A mobile robot's laser scanner has to come out downward for service, still plugged in. One part holds it in the floor plate's opening. Datum: the scanner's axis at the floor plate's underside.

- Scanner: 130 g, base 50 × 50 mm, four M3 threads on a 40 mm square. The base's bottom is level with the datum.
- Opening: 76 wide × 54 mm, with a notch 18 mm wide for the plug, reaching 66 mm to the right.
- Floor plate: four M3 threads at ±48 across and ±18 along.
- Frame tubes: one runs along each side under the floor plate, with its inner face at ±70 across.
- The notch should be covered from below.
- Mopped floors; light vibration.
- Quantity: 200 a year.

Nothing here needs a fold, so it is a flat plate, laser-cut from 3 mm 5052 aluminium and left bare.

The length follows from the plug's notch. It reaches 66 mm from the axis, and a plate 136 mm long covers it with 2 mm to spare. The other end is the same, so the plate fits either way round, with 2 mm left to the frame tube at each end. The width is 54 mm, the same as the opening, so it bears on the floor plate only at its two ends, where the screws are.

There are eight 3.4 mm holes: four on the 40 mm square for the scanner and four at 96 × 36 mm for the floor plate. Undoing the outer four brings the scanner down on its plate. The load is only 1.3 N over a 96 mm span, so strength doesn't set the thickness.

CAD program (CadQuery, mm):

```python
"""Lidar plate, centred on the scanner's axis. z = 0 is its underside; the brief's datum is its top, at z = 3."""

import cadquery as cq

SIDES = (1, -1)  # right, left
CLEAR = {3: 3.4, 4: 4.5, 5: 5.5, 6: 6.6, 8: 9}  # clearance holes, ISO 273 medium
LIDAR_Y = 295
LIDAR_HOLES = 40
LIDAR_PLATE = (136, 54, 3)
LIDAR_PLATE_HOLES = (96, 36)


def grid(x, y, across, along):
    return [(x + s * across / 2, y + t * along / 2) for s in SIDES for t in SIDES]


LIDAR_SCREWS = grid(0, LIDAR_Y, LIDAR_HOLES, LIDAR_HOLES)
LIDAR_PLATE_SCREWS = grid(0, LIDAR_Y, *LIDAR_PLATE_HOLES)

plate = (
    cq.Workplane("XY")
    .box(*LIDAR_PLATE, centered=(True, True, False))
    .edges("|Z")
    .fillet(5)
    .faces(">Z")
    .workplane(origin=(0, 0, 0))
    .pushPoints([(x, y - LIDAR_Y) for x, y in LIDAR_SCREWS + LIDAR_PLATE_SCREWS])
    .hole(CLEAR[3])
)

result = plate
```
